- Lower half of a drone's slide-in battery; the owner must not be able to open it.
- Datum: middle of the front end, at the underside; x to the drone's left, y rearward.
- It slides on a deck between guides 34.5 mm apart. A deck rib at x 12.6, 1.6 mm wide, reaches 1.7 mm above the underside and back to y 6.9, and must stop the pack going in upside down.
- The lid meets it 13.1 mm up. Centred on that plane are:
  - the front socket, 14 x 6 x 7 mm, with a flange 16 x 1.1 mm;
  - the rear button, 11 x 5 mm;
  - a USB-C socket, 9 mm high and 3.3 mm wide, on the right at y 75.
- Two cells, each 31 x 60 x 11 mm, lie stacked from y 9.5. Two flat leads, 8 x 0.3 mm, run under them, one on the other.
- An upright board, 31 x 21 x 0.8 mm, stands at y 72.5.
- From y 71.8 the deck is open 17 mm wide, for a finger to draw the pack out.
- 100,000 a year.

The width leaves no room for screws. With 1.1 mm walls the 34 mm case is 31.8 mm wide inside, and the cells take 31. So the lid is welded on by ultrasound, which also keeps the owner out. Six small ribs stand 1.5 mm above the rim and locate the lid; the weld leaves a bead inside it.

The case is moulded in ABS. All three ports are cut half into each part at the joint, so the mould needs no slides.

Ribs lift the cells 0.6 mm off the floor, exactly the two leads' thickness, and the leads lie between them. Stops hold the lower cell from the front, and the upper one is taped to it. Claws grip the socket's flange and take the push of plugging in, and forks hold the board's lower edge.

Outside, the nose's lower edge is chamfered 1.5 mm to ride up onto the deck, and its upright corners are rounded 1.5 mm to find the guides. A keyway 2.5 mm wide clears the deck's rib only when the pack is right way up. A bar 1.8 mm high under the tail gives the finger its grip.

The model, in FreeCAD:

```python
"""Battery case. The brief's datum lies here at (0, -12, 35.6); x points to the drone's left, and z up.
The result shows the case after welding, with its bead; make_battery_case(False) gives it as moulded, with the ridge."""

import math
import FreeCAD as App
import Part
from FreeCAD import Vector

THIN = 1.1                      # walls
DRAFT, SHUT_OFF = 1.0, 3.0      # of walls, and of edges along which the mould's halves shut on each other
CORNER_R = 0.5
TAIL_Y = 66.5
FINGER_W = 17
SMALL_BOARD_T = 0.8
PACK_W, PACK_Y, PACK_Z = 34, (-12, 69), (35.6, 48.7, 61.2)      # underside, seam, top
PACK_NOSE = 1.5                 # the chamfers that lead it in
DIRECTOR, FLASH = (0.45, 0.35), (0.3, 0.58)         # width and height of the ridge that melts in the weld, and of the bead that it leaves
CELL, CELL_Y, CELL_BED = (31, 60, 11), -2.5, 0.6    # the main leads lie under the cells, between two ribs of this height
PACK_BOARD_Y = 60.5
PACK_FORKS = (-11, 11)
BED_Z = PACK_Z[0] + THIN + CELL_BED
BUTTON_W = 11
BUTTON_H = 5
CONNECTOR_W = 14
CONNECTOR_H = 6
FLANGE = (16, 1.1)              # width and thickness of the socket's flange; the front wall and the claws hold it both ways
KEY_X, KEY = 12.6, (1.6, 7, 1.8)        # a rib on the deck stops an upside-down pack before the contacts meet
ALONG_X = App.Placement(Vector(), App.Rotation(Vector(0, 1, 0), Vector(0, 0, 1), Vector(1, 0, 0), "ZXY"))      # sketch in y and z, depth along x
ALONG_Y = App.Placement(Vector(), App.Rotation(Vector(-1, 0, 0), Vector(0, 0, 1), Vector(0, 1, 0), "ZXY"))     # sketch in -x and z, depth along y


def lean(height, draft=DRAFT):
    """How far a drafted wall leans in over that height."""
    return abs(height) * math.tan(math.radians(draft))


def symmetric(half):
    """The whole outline from its +x half, listed from front to back."""
    return [*half, *((-c[0], *c[1:]) for c in reversed(half) if c[0])]


def oblong(w, l, r=0, x=0, y=0):
    return [(x + i * w / 2, y + j * l / 2, r) for i, j in ((1, -1), (1, 1), (-1, 1), (-1, -1))]


def outline(corners, z, inset=0, at=App.Placement()):
    """A closed wire at height z through corners (x, y, radius), anticlockwise, moved in by inset."""
    place = lambda p: at.multVec(Vector(p.x, p.y, z))
    points, runs = [Vector(c[0], c[1], 0) for c in corners], []
    for k, corner in enumerate(corners):
        a, b = (points[k] - points[k - 1]).normalize(), (points[(k + 1) % len(points)] - points[k]).normalize()
        turn = math.atan2(a.cross(b).z, a.dot(b))
        inward = Vector(-a.y - b.y, a.x + b.x, 0).normalize()
        p = points[k] + inward * (inset / math.cos(turn / 2))
        if len(corner) > 2 and corner[2]:
            r = max(corner[2] - math.copysign(1, turn) * inset, 0.2)
            t = r * math.tan(abs(turn) / 2)
            runs.append([p - a * t, p + inward * math.copysign(r / math.cos(turn / 2) - r, turn), p + b * t])
        else:
            runs.append([p])
    edges = []
    for run, after in zip(runs, runs[1:] + runs[:1]):
        if len(run) == 3:
            edges.append(Part.Arc(*map(place, run)).toShape())
        edges.append(Part.LineSegment(place(run[-1]), place(after[0])).toShape())
    return Part.Wire(edges)


def stack(*wires):
    return Part.makeLoft(list(wires), True, True)


def prism(corners, z0, z1, draft=DRAFT, inset=0, at=App.Placement()):
    """The outline at z0, narrowing toward z1 by the draft."""
    if not draft:
        return Part.Face(outline(corners, z0, inset, at)).extrude(at.Rotation.multVec(Vector(0, 0, z1 - z0)))
    return stack(outline(corners, z0, inset, at), outline(corners, z1, inset + lean(z1 - z0, draft), at))


def block(x0, x1, y0, y1, z0, z1):
    return Part.makeBox(abs(x1 - x0), abs(y1 - y0), abs(z1 - z0), Vector(min(x0, x1), min(y0, y1), min(z0, z1)))


def across(profile, inset=0, x=(-90, 90)):
    """A side profile (y, z), drawn out along x."""
    return prism(profile, *x, 0, inset, ALONG_X)


def one(shape):
    """The solid that a boolean has left."""
    return max(shape.Solids, key=lambda s: s.Volume)


def rounded(solid, r, pick):
    """With a radius on the edges that pick chooses."""
    return one(solid.makeFillet(r, [edge for edge in solid.Edges if pick(edge)]))


def level(z):
    """Picks the edges that lie at that height."""
    return lambda edge: all(abs(v.Z - z) < 0.01 for v in edge.Vertexes)


def both(*shapes):
    return [*shapes, *(s.mirror(Vector(0, 0, 0), Vector(1, 0, 0)) for s in shapes)]


def pack_plan(short=0, rounder=0):
    w = PACK_W / 2
    return symmetric([(w, PACK_Y[0], 1.5 + rounder), (w, PACK_Y[1] - 2.7 - short, 1.6 + rounder), (0, PACK_Y[1] + 0.5 - short, 45)])


def pack_skin(inset=0):
    """The battery, widest at its seam; its nose is chamfered, and its end is bowed and leans in toward the top and the underside."""
    (low, seam, top), front = PACK_Z, PACK_Y[0]
    body = stack(outline(pack_plan(1.5, inset / 2), low + inset, inset + 0.15), outline(pack_plan(), seam, inset),
                 outline(pack_plan(0.9, inset / 2), top - 4 - inset / 2, inset + 0.1), outline(pack_plan(2.4, inset / 2), top - inset, inset + 0.15))
    if inset == THIN:
        body = rounded(body, CORNER_R, lambda edge: level(low + THIN)(edge) or level(top - THIN)(edge))
    return one(body.common(across([(front + PACK_NOSE + 2, low - 2), (90, low - 2), (90, top + 2), (front + PACK_NOSE + 2, top + 2), (front - 2, top - PACK_NOSE - 2), (front - 2, low + PACK_NOSE + 2)], inset)))


def pack_ports():
    """Openings on the seam: for the connector, the button and the USB-C socket (9 x 3.3)."""
    seam, (w, h) = PACK_Z[1], (1.85, 4.75)
    usb = prism(symmetric([(w, -h, 0.9), (w + lean(h, SHUT_OFF), 0), (w, h, 0.9)]), -2, 1.4, 0, 0, ALONG_X)
    return [block(-CONNECTOR_W / 2 - 0.03, CONNECTOR_W / 2 + 0.03, PACK_Y[0] - 2, PACK_Y[0] + 7, seam - CONNECTOR_H / 2, seam + CONNECTOR_H / 2),
            prism(oblong(BUTTON_W + 0.4, BUTTON_H + 0.4, 2.2, 0, seam), PACK_Y[1] - 2.4, PACK_Y[1] + 2, 0, 0, ALONG_Y),
            usb.translated(Vector(-PACK_W / 2, PACK_BOARD_Y + SMALL_BOARD_T + 1.65, seam))]


def board_slots(z0, z1):
    """Forks that hold the battery's board by its edge."""
    return [prism(oblong(1.3, 1.1, 0, x, PACK_BOARD_Y + y), z0, z1, 0) for x in PACK_FORKS for y in (-0.58, SMALL_BOARD_T + 0.58)]


def energy_director():
    """A ridge all round the rim of the case as it is moulded."""
    (w, h), seam = DIRECTOR, PACK_Z[1]
    flank = lambda way: stack(outline(pack_plan(), seam, (THIN + way * w) / 2), outline(pack_plan(), seam + h, THIN / 2 + way * 0.02))
    return flank(-1).cut([flank(1), *pack_ports()]).Solids


def weld_flash():
    """The ridge melts as the lid is welded on by ultrasound, and ends as a bead inside the rim."""
    (w, h), seam = FLASH, PACK_Z[1]
    room = stack(outline(pack_plan(), seam - 1.2 * h, THIN - 0.2 * w), outline(pack_plan(), seam, THIN + w))
    return prism(pack_plan(), seam - 1.2 * h, seam, 0, THIN / 2).cut([room, *pack_ports(), block(-FLANGE[0] / 2 - 0.5, FLANGE[0] / 2 + 0.5, PACK_Y[0], CELL_Y, 40, 55)]).Solids


def socket_claws(root):
    """They reach from the front wall round the socket's flange, and take the push of plugging in."""
    x, y = FLANGE[0] / 2 + 0.1, PACK_Y[0] + THIN + FLANGE[1] + 0.18
    plan = [(x, PACK_Y[0] + 0.7), (x + 1, PACK_Y[0] + 0.7), (x + 1, y + 1.2), (CONNECTOR_W / 2 + 0.1, y + 1.2), (CONNECTOR_W / 2 + 0.1, y), (x, y)]
    return both(one(prism(plan, PACK_Z[1], root, -0.6).common(pack_skin(THIN / 2))))


def keyway(outset=0):
    w, l, h = KEY
    return prism(oblong(w + 0.9, 2 * l + 0.6, 0, KEY_X, PACK_Y[0]), PACK_Z[0] - 1, PACK_Z[0] + h + 0.2 + outset, DRAFT, -outset)


def make_battery_case(welded=True):
    low, seam, _ = PACK_Z
    case = pack_skin().cut([pack_skin(THIN), block(-30, 30, -30, 80, seam, 70), *pack_ports()])
    case = case.fuse(weld_flash() if welded else energy_director())
    # ribs that stand up inside the lid and locate it: in the front corners, at the sides and at the end
    side = PACK_W / 2 - THIN - 0.65
    ribs = ((side, PACK_Y[0] + THIN + 0.65), (side, CELL_Y + CELL[1] + 1.2), (9.5, PACK_Y[1] - 3.2))
    case = case.fuse(both(*(one(prism(oblong(1.2, 1.2, 0.4, x, y), seam + 1.5, low, -0.6).common(pack_skin(THIN / 2))) for x, y in ribs)))
    # ribs under the cells and the board, and stops ahead of the cells
    case = case.fuse(both(block(7.5, 10, CELL_Y - 0.5, PACK_BOARD_Y + 1.6, low + 0.5, BED_Z), block(6.5, 11, CELL_Y - 1.15, CELL_Y - 0.15, low + 0.5, low + 3.9)))
    case = case.fuse([*socket_claws(low), *board_slots(low + 0.5, BED_Z + 1.9), one(keyway(THIN).common(pack_skin(THIN / 2)))])
    case = case.cut(keyway())
    # a bar and two ribs for the finger that draws it out
    case = case.fuse([prism(oblong(FINGER_W - 4, THIN, 0.4, 0, y), low + 0.1, low - h, 3) for y, h in ((TAIL_Y - 4.6, 0.5), (TAIL_Y - 2.6, 0.5), (TAIL_Y - 0.6, 1.8))])
    return case.removeSplitter()


result = make_battery_case()
Part.show(result)
```
